For the guardrail along the side of a raised operator's deck, design the horizontal rail that runs between two upright posts. The posts are 35 mm square, 1,030 high and stand at 1,095 centres; one rail goes flush with their tops and a second, identical one has its underside 140 above the deck. Five upright bars, 30 mm square, are welded between the two rails. Someone leaning on it may push outward with 500 N at mid-length. Two sides with two rails each make 160 a year, painted together with the deck.

The clear distance between the posts is 1,095 − 35 = 1,060 mm, which sets the length. Both ends are sawn square and butt against the posts.

A square tube of 35 x 35 matches the posts, so the faces run flush at the corners with nothing to catch a sleeve, and the 30 mm bars land on it with 2.5 mm each side for a weld. The wall is 3 mm. With 500 N in the middle of a simply supported rail the moment is 133 N m; over a section modulus of 3.5 cm³, with the rounded corners taken off, that is about 38 N/mm², and the rail gives about 1 mm. S235 is ample.

The upper and lower rail are the same piece, without holes, so they can't be mixed up in welding.

The model, in CadQuery:

```python
"""Deck side rail."""

import cadquery as cq

RAILING = 35
RAILING_WALL = 3
DECK_D = 1130


def tube(w, h, wall, length):
    """A hollow section along z from 0 to length."""
    bore = (
        cq.Workplane("XY")
        .rect(w - 2 * wall, h - 2 * wall)
        .extrude(length)
        .edges("|Z")
        .fillet(0.5 * wall)
    )
    return (
        cq.Workplane("XY")
        .rect(w, h)
        .extrude(length)
        .edges("|Z")
        .fillet(1.5 * wall)
        .cut(bore)
    )


result = tube(RAILING, RAILING, RAILING_WALL, DECK_D - 2 * RAILING)
```
